This is the sprung front of a 2.2 kg robot vacuum that meets furniture at up to 0.3 m/s. Datum: body axis at floor level, x backwards, z up.

- Wraps the front half from z 23.8 to 76, within radius 156; moves 3.5 mm back, and rocks 0.6° either way about a lug at its nose, which takes its ends 1.6 mm sideways.
- Body behind it: roof edge at radius 146, top at z 69.5; above that a step at radius 140. The body's side walls begin at x 12, and the step runs into them round a 10 mm corner.
- Slides on lugs of the body, whose tops lie at z 30.8. Four of them stop it at full stroke; their tips are at x −147.65, y ±22 and at x −120.7, y ±88.
- Carries a flush window, 2 mm thick, z 36 to 57, ending at x −11. Sensors look out through it.
- Carries a rubber strip, z 25.5 to 32.5, let in 0.6.
- Sensor carrier fixes at x −127, y ±70, z 51.
- Two return springs, bore 4.8, 19.5 long when fitted, stand on seats at x −124, y ±43, z 42.5. Switch levers there need pressing from x −119.5.
- A retaining arc closes it from below; its 2.2 mm screws lie on radius 150.4, ±22, ±52 and ±89° from the nose.
- 200,000 a year.

One ABS injection moulding takes the knocks and carries everything else. The wall is 2 mm. Between z 34 and 60 it thickens to 3.4, so that 1.4 mm remains behind the window's 2 mm rebate as a gluing land.

The land is cut open for the sensors except at four mullions, at y ±43 and ±70. Those carry the spring seats and the carrier's screw bosses. From each seat a 3.6 mm peg runs through the spring to x −119.5, so one feature guides the spring and presses the switch.

The lip over the roof ends at radius 144. That leaves 4 mm to the step at the nose, more than the 3.5 mm stroke.

Past 86° from the nose the ends run straight back, so the core draws out backwards. The foot and the six screw bosses under the shelf at z 31 can't be formed that way; two slides make them.

The model, in CadQuery:

```python
"""Bumper."""

import math
import cadquery as cq

WALL = 2
DRAFT = 1
RIB_DRAFT = 0.6
PILOT = 1.7
BOSS = 4.8
RIM = 155
HEIGHT = 76
BUMPER_FOOT, BUMPER_END, BUMPER_LIP_R = 23.8, 6, 144
WINDOW_LOW, WINDOW_TOP, WINDOW_END = 36, 57, -11
STRIP_LOW = 25.5
STRIP_TOP = 32.5
SHELF_R, SHELF_Z = 147.5, 31
ARC_SCREW_R, ARC_BEARINGS = 150.4, [-89, -52, -22, 22, 52, 89]
PUSH_Y, PUSH_Z = 43, 42.5  # return springs and switch pegs
PUSH_ROOT = -143.5
PUSH_TIP = -119.5
CARRIER_X, CARRIER_Y, CARRIER_Z = -127, 70, 51  # screws of the sensor carrier


def polar(r, angle):
    return r * math.cos(math.radians(angle)), r * math.sin(math.radians(angle))


def at_bearing(r, bearing):
    return polar(r, 180 - bearing)


def outline(*points):
    """A polygon; a third number rounds that corner."""
    sketch = cq.Sketch().polygon([p[:2] for p in points + points[:1]])
    for x, y, r in (p for p in points if len(p) > 2):
        sketch.reset().vertices(cq.selectors.NearestToPointSelector((x, y, 0))).fillet(r)
    return sketch.reset()


def pins(d, places, start, end, angle=DRAFT, plane="XY"):
    """Round pins from one level of a plane to another, narrowing by the draft on their way."""
    length = abs(end - start)
    tip = d / 2 - length * math.tan(math.radians(angle))
    pin = cq.Solid.makeCone(d / 2, tip, length, cq.Vector(0, 0, 0), cq.Vector(0, 0, math.copysign(1, end - start)))
    return cq.Workplane(plane).workplane(offset=start).pushPoints(places).eachpoint(lambda loc: pin.moved(loc), True)


def pilots(d, places, mouth, floor, plane="XY"):
    """Deep holes for thread-forming screws, drafted for their core pins."""
    return pins(d + 0.1, places, mouth, floor, RIB_DRAFT, plane)


def turned(*points, sweep=360, middle=180):
    """A profile of (radius, height) turned about z, evenly to both sides of the angle middle."""
    return (
        cq.Workplane("XZ")
        .placeSketch(outline(*points))
        .revolve(sweep, (0, 0, 0), (0, 1, 0))
        .rotate((0, 0, 0), (0, 0, 1), middle - sweep / 2)
    )


def bumper_r(z):
    """Radius of the bumper's face, which leans in by its draft."""
    return RIM - 0.014 * (z - BUMPER_FOOT)


def half_ring(*points):
    """A turned profile whose ends run on straight to the bumper's end."""
    sweep = 172
    arm = (
        cq.Workplane("XZ")
        .placeSketch(outline(*points))
        .extrude(20)
        .rotate((0, 0, 0), (0, 0, 1), 180 - sweep / 2)
    )
    beyond = cq.Workplane("YZ").workplane(offset=BUMPER_END).rect(3 * RIM, 3 * HEIGHT).extrude(20)
    return turned(*points, sweep=sweep).union(arm).union(arm.mirror("XZ")).cut(beyond)


def bumper_inside():
    """The bumper's inner profile from its lip down: the land behind the window, then the shelf."""
    return [(BUMPER_LIP_R, HEIGHT - 1.9), (bumper_r(73) - WALL, 73, 7), (bumper_r(60) - WALL, 60), (bumper_r(60) - 3.4, 59.6), (bumper_r(34) - 3.4, 33.7),
            (SHELF_R, 33), (SHELF_R, SHELF_Z)]


def bumper_band(low, top, deep, proud, end, corner):
    """A band in the bumper's face, bevelled for the draft, with round corners at its ends."""
    bevel = 0.16 * (deep + proud)
    ring = turned((bumper_r(low) - deep, low + bevel), (bumper_r(low) + proud, low), (bumper_r(top) + proud, top), (bumper_r(top) - deep, top - bevel), sweep=180)
    side = outline((-RIM - 5, low - 0.1), (end + 0.4, low - 0.1), (end, top + 0.1, corner), (-RIM - 5, top + 0.1))
    return ring.intersect(cq.Workplane("XZ").placeSketch(side).extrude(RIM + 5, both=True))


def lip_corner():
    corner = outline((10, 140), (10, 152), (BUMPER_END + 0.2, 152), (BUMPER_END + 0.2, 144.5, 6), (-2, 143), (-2, 140))
    return cq.Workplane("XY").workplane(offset=66).placeSketch(corner).extrude(HEIGHT + 1 - 66)


screws = [at_bearing(ARC_SCREW_R, b) for b in ARC_BEARINGS]
bumper = half_ring((RIM, BUMPER_FOOT), (bumper_r(74.7), 74.7, 9), (BUMPER_LIP_R, HEIGHT), *bumper_inside(), (RIM - 2.15, SHELF_Z), (RIM - WALL, BUMPER_FOOT))
bumper = bumper.cut(lip_corner()).cut(lip_corner().mirror("XZ"))
bumper = bumper.cut(bumper_band(WINDOW_LOW - 0.15, WINDOW_TOP + 0.15, WALL, 0.3, WINDOW_END + 0.15, 4))  # rebate for the window
bumper = bumper.cut(bumper_band(STRIP_LOW - 0.1, STRIP_TOP + 0.1, 0.6, 0.5, WINDOW_END + 0.15, 1.5))  # groove for the strip

opening = bumper_band(WINDOW_LOW + 2, WINDOW_TOP - 2, 3.7, 0, WINDOW_END - 7, 2)
window_middle = (WINDOW_LOW + WINDOW_TOP) / 2
for y, half in ((PUSH_Y, 5), (CARRIER_Y, 3.2)):  # mullions behind the window
    opening = opening.cut(
        cq.Workplane("YZ")
        .workplane(offset=-RIM)
        .pushPoints([(-y, window_middle), (y, window_middle)])
        .rect(2 * half, WINDOW_TOP - WINDOW_LOW + 10)
        .extrude(RIM - 100)
    )
bumper = bumper.cut(opening)

land = turned((0, 30), (bumper_r(30) - 2.5, 30), (bumper_r(60) - 2.5, 60), (0, 60))
pegs, bosses = [(side * PUSH_Y, PUSH_Z) for side in (-1, 1)], [(side * CARRIER_Y, CARRIER_Z) for side in (-1, 1)]
bumper = bumper.union(land.intersect(pins(6.6, pegs, -RIM + 5, PUSH_ROOT, plane="YZ")))  # spring seats
bumper = bumper.union(pins(3.6, pegs, PUSH_ROOT, PUSH_TIP, RIB_DRAFT, "YZ"))  # the pegs guide the springs and press the switches
bumper = bumper.union(land.intersect(pins(BOSS + 0.3, bosses, -140, CARRIER_X, plane="YZ")))
bumper = bumper.cut(pilots(PILOT, bosses, CARRIER_X, CARRIER_X - 6.5, "YZ"))

# bosses of the arc's screws
arc_boss = (
    cq.Workplane(cq.Plane((0, 0, SHELF_Z + 0.5), (1, 0, 0), (0, 0, -1)))
    .placeSketch(outline((ARC_SCREW_R - 2.8, -2.8, 2.7), (RIM - 1.2, -2.8), (RIM - 1.2, 2.8), (ARC_SCREW_R - 2.8, 2.8, 2.7)))
    .extrude(SHELF_Z + 0.5 - BUMPER_FOOT, taper=DRAFT)
)
for bearing in ARC_BEARINGS:
    bumper = bumper.union(arc_boss.rotate((0, 0, 0), (0, 0, 1), 180 - bearing))
bumper = bumper.cut(pilots(PILOT, screws, BUMPER_FOOT, SHELF_Z - 0.5))

result = bumper
```
